Two sheet-steel jaws of a small clip turn on this pin. Counted from the clip's middle plane, the inner jaw's ears have their outer faces at ±2.5 mm, and the outer jaw's ears, 0.4 mm thick, reach from 2.55 to 2.95 mm on both sides. All holes are 2 mm except that of one outer ear, which is 1.4 mm; the pin must be fastened to this ear and turn with it, while the inner jaw stays free. A torsion spring with a 3 mm bore surrounds the pin and bears on it. Together, spring and bite load the pin with about 20 N across its axis. It goes in from one side, after the jaws and spring are in place. The clip is used outdoors; 100,000 pins a year.

The danger in riveting a hinge is squeezing it tight. A shoulder prevents that here. The 1.9 mm shank runs 5.6 mm from the head to the inner face of the ear with the small hole. The flare clamps that single ear against the shoulder. From there to the far ear's outer face is 5.5 mm, so 0.1 mm of play stays under the head.

The tail is 1.3 mm thick, with a 0.8 mm bore in its end so that it flares easily, to 2 mm. The head is 2.8 mm across, and a 0.1 mm chamfer on the shoulder leads the pin through the holes.

Strength isn't critical: half of 20 N on the 1.3 mm tail is 10 / 1.33 = 7.5 MPa.

Cold heading makes shank, head and tail in two blows without chips. It calls for a ductile steel, C10C, which also flares without cracking. Nickel plating keeps rust off.

CAD program (FreeCAD, mm):

```python
"""Rivet. Z runs from under the head towards the tail; the clip's middle plane is at z = 3.05."""

import FreeCAD as App
import Part
from FreeCAD import Vector

SHEET = 0.4
PIVOT_HOLE = 2
STAKE_HOLE = 1.4
INNER_HALF, EAR_PLAY = 2.5, 0.05  # the fixed jaw's ears stand inside the lever jaw's, and keep the teeth in line within 0.2
STRADDLE = EAR_PLAY + SHEET
OUTER_HALF = INNER_HALF + STRADDLE
HEAD_D, HEAD_H, HEAD_R = 2.8, 0.45, 0.3
RIVET_PLAY, LEAD_IN = 0.1, 0.1  # play in the holes and under the head; a chamfer on the shoulder
RIVET_D, STAKE_D = PIVOT_HOLE - RIVET_PLAY, STAKE_HOLE - RIVET_PLAY
SHOULDER = 2 * OUTER_HALF - SHEET + RIVET_PLAY  # from the head; the flare clamps one ear on it and can't pinch the hinge
BORE_D, FLARE_D, FLARE_H = 0.8, 2, 0.25  # the rivet's hollow tail
flared = True

tail_d = FLARE_D if flared else STAKE_D
tail_h = FLARE_H * (FLARE_D**2 - BORE_D**2) / (tail_d**2 - BORE_D**2)
tail_z = SHOULDER + SHEET

head = Part.makeCylinder(HEAD_D / 2, HEAD_H, Vector(0, 0, -HEAD_H))
head = head.makeFillet(HEAD_R, [min(head.Edges, key=lambda e: e.CenterOfMass.z)])

shoulder = Part.makeCylinder(RIVET_D / 2, SHOULDER)
shoulder = shoulder.makeChamfer(LEAD_IN, [max(shoulder.Edges, key=lambda e: e.CenterOfMass.z)])

stake = Part.makeCylinder(STAKE_D / 2, SHEET, Vector(0, 0, SHOULDER))
tail = Part.makeCylinder(tail_d / 2, tail_h, Vector(0, 0, tail_z))
bore = Part.makeCylinder(BORE_D / 2, tail_h, Vector(0, 0, tail_z))

result = head.multiFuse([shoulder, stake, tail]).cut(bore).removeSplitter()
Part.show(result)
```
